Each of a robot mower's two headlamps needs a clear front element that gathers an LED's light forward and closes the lamp against rain and hose jets. It goes into the lamp housing from behind, along a bore of 17.2 mm, up to a flat shoulder. Measured forward from that shoulder, a 14 mm hole runs for 1 mm and then flares to 20 mm at the mouth, 5 mm ahead; nothing may stick out of the mouth. The LED board's face lies 7.4 mm behind the shoulder. Grit and small stones hit it near the ground. At two per mower, that makes 40,000 a year.

Stones rule out glass and make acrylic risky, so it is polycarbonate, moulded clear.

A flange 17 mm across and 1.6 mm thick fits the bore with 0.2 mm to spare and lies on the shoulder, with a ring about 1.5 mm wide for glue. Any push from outside goes into that glue, while the shoulder sets how far forward the lens sits.

The front is a dome, 13.6 mm across at its foot, that passes the 14 mm hole. It rises 3.4 mm, so it stays 1.6 mm behind the mouth, where a flat obstacle can't scratch it. The convex front bends the light toward the axis, except where the side of the hollow in the back undoes it.

A hollow 1.2 mm deep in the back cuts the thickness at the centre from 5 to 3.8 mm, which means less sink and a shorter cooling time. Its flat floor is 9.8 mm across and its rim 10.6 mm. With a floor of 6 mm and a rim of 10 mm, the side would slope at 31°, parallel to the dome's flank, and light that leaves the LED at about 23 to 40° from the axis would pass as through a window pane and not be gathered. With the wide floor, light up to 35° leaves within about 16° of the axis; most of what meets the hollow's corner and steep side, from there to 42°, is lost to the beam. The corner round the floor has a radius of 0.3 mm, because polycarbonate under the knocks of stones cracks from a sharp notch. The flange tapers slightly for release.

The part in CadQuery (millimetres):

```python
"""Lamp lens."""

import cadquery as cq

# the section (radius, height) to one side of the upright axis
# the hollow's floor is flat to 9.8 across, so that the dome gathers the light up to 35 degrees from the axis
profile = (
    cq.Sketch()
    .polygon([
        (0, 3.4), (3, 3.1), (6.7, 0.9), (6.8, 0), (8.45, 0), (8.5, -1.6),
        (5.3, -1.6), (5.2, -0.4), (0, -0.4), (0, 3.4),
    ])
    .vertices(cq.selectors.NearestToPointSelector((3, 3.1, 0)))
    .fillet(6)
    .reset()
    .vertices(cq.selectors.NearestToPointSelector((5.2, -0.4, 0)))
    .fillet(0.3)
    .reset()
)

lens = cq.Workplane("XZ").placeSketch(profile).revolve(360, (0, 0, 0), (0, 1, 0))

result = lens
```
